A vacuum pump of 149 kg stands on four of these parts, which join its stator to a floor frame.

- Datum: the axis of an M16 floor bolt, at the part's underside. y points away from the pump, z up.
- The bolt's head is 24 mm across flats. It is fitted and tightened with the pump in place.
- The stator rests on the part with a flat pad, 51 mm wide and centred on the bolt. The pad faces outward and down at 45° and runs from y −21, z 66 to y 18, z 105 mm. On its middle line it has an M10 thread at y −7.1, z 79.8 and a hole for a 5 mm pin at y 4.5, z 91.5, both square to it.
- Until installation, a rubber pad with a 17 mm ribbed stem plugs into the bolt's hole from below.
- Two of the four parts carry nearly all the weight. Pipes add 4,200 N, shared by all four.
- Indoors, 5 to 40 °C.
- 3,200 a year.

The worst foot carries 149 × 9.81 / 2 + 4,200 / 4 = 1,780 N, say 1,800. I make it from one strip of 6 mm S355, 53 mm wide, laser cut, bent twice and painted. An upright leg on the pump's side of the bolt leaves the outer side open for a spanner.

The leg's middle stands 24.5 mm from the bolt, so it bends to 1,800 × 24.5 / (53 × 6² / 6) = 139 MPa, against a yield of 355. A 4 mm strip would see 312 MPa. The leg can hardly come closer: its 7.5 mm inside bend starts 14 mm from the bolt's axis, and the head's corners sweep 13.9 mm.

The 17 mm hole passes the M16 bolt and grips the rubber stem. An M10 bolt in an 11 mm hole holds the foot to the pad. The slope turns 1,270 N of the load along the joint (1,800 × sin 45°), so a 5 mm pin beside the bolt stops the foot from sliding if the bolt loosens.

The part in build123d (millimetres):

```python
"""Foot."""

from math import sqrt
from build123d import *

AXIS_HEIGHT = 186
CENTRES = 102
PITCH_R = CENTRES / 2
M10_CLEAR = 11
FOOT_PIN = 5
FOOT_WIDTH = 53
FOOT_T = 6
FOOT_BEND_R = 7.5
FOOT_TOE, FOOT_HOLE, FOOT_LEG = 151, 128.5, 101
FOOT_PAD_R, FOOT_TOP_SHIFT, FOOT_PIN_SHIFT, FOOT_BOLT_SHIFT = 122, -9, 6, 22.5
PAD_T = 4
PAD_STEM = 17
DOWN = (Align.CENTER, Align.CENTER, Align.MAX)


def facing(point, normal, x_dir=None):
    """A place on a face, z along the outward normal."""
    return Plane(point, x_dir=x_dir, z_dir=normal).location


def slanted(radius, shift, up=1):
    """(y, z) from the pump's middle, at the height of its shafts, on a face at 45 degrees. The face lies at that radius
    from a shaft, which is PITCH_R from the middle; shift runs along the face toward the pump's middle plane."""
    return PITCH_R + (radius - shift) / sqrt(2), up * (radius + shift) / sqrt(2)


def outline(points, plane=Plane.XY):
    """A closed sketch; a third number rounds that corner."""
    with BuildSketch(plane) as sketch:
        Polygon(*[p[:2] for p in points], align=None)
        for p in points:
            if len(p) > 2:
                fillet(sketch.vertices().sort_by_distance((p[0], p[1], 0))[0], p[2])
    return sketch.sketch


def drilled(places, d, depth):
    with Locations(*places):
        Cylinder(d / 2, depth, align=DOWN, mode=Mode.SUBTRACT)


TO_SOLE = Pos(0, -FOOT_HOLE, AXIS_HEIGHT - PAD_T)
FOOT_HOLES = [(TO_SOLE * facing((0, *slanted(FOOT_PAD_R + FOOT_T, shift, -1)), (0, 1, -1)), d) for shift, d in ((FOOT_BOLT_SHIFT, M10_CLEAR), (FOOT_PIN_SHIFT, FOOT_PIN))]

ground, heel, outer = PAD_T - AXIS_HEIGHT, FOOT_LEG + FOOT_T, FOOT_BEND_R + FOOT_T
section = [(FOOT_TOE, ground), (FOOT_TOE, ground + FOOT_T), (heel, ground + FOOT_T, FOOT_BEND_R),
           (heel, heel - PITCH_R - (FOOT_PAD_R + FOOT_T) * sqrt(2), FOOT_BEND_R), slanted(FOOT_PAD_R + FOOT_T, FOOT_TOP_SHIFT, -1),
           slanted(FOOT_PAD_R, FOOT_TOP_SHIFT, -1), (FOOT_LEG, FOOT_LEG - PITCH_R - FOOT_PAD_R * sqrt(2), outer), (FOOT_LEG, ground, outer)]
with BuildPart() as foot:
    extrude(outline(section, Plane(TO_SOLE * Plane.YZ.location)), amount=FOOT_WIDTH / 2, both=True)
    drilled([Pos(0, 0, FOOT_T)], PAD_STEM, FOOT_T)
    for place, d in FOOT_HOLES:
        drilled([place], d, FOOT_T)

result = foot.part
```
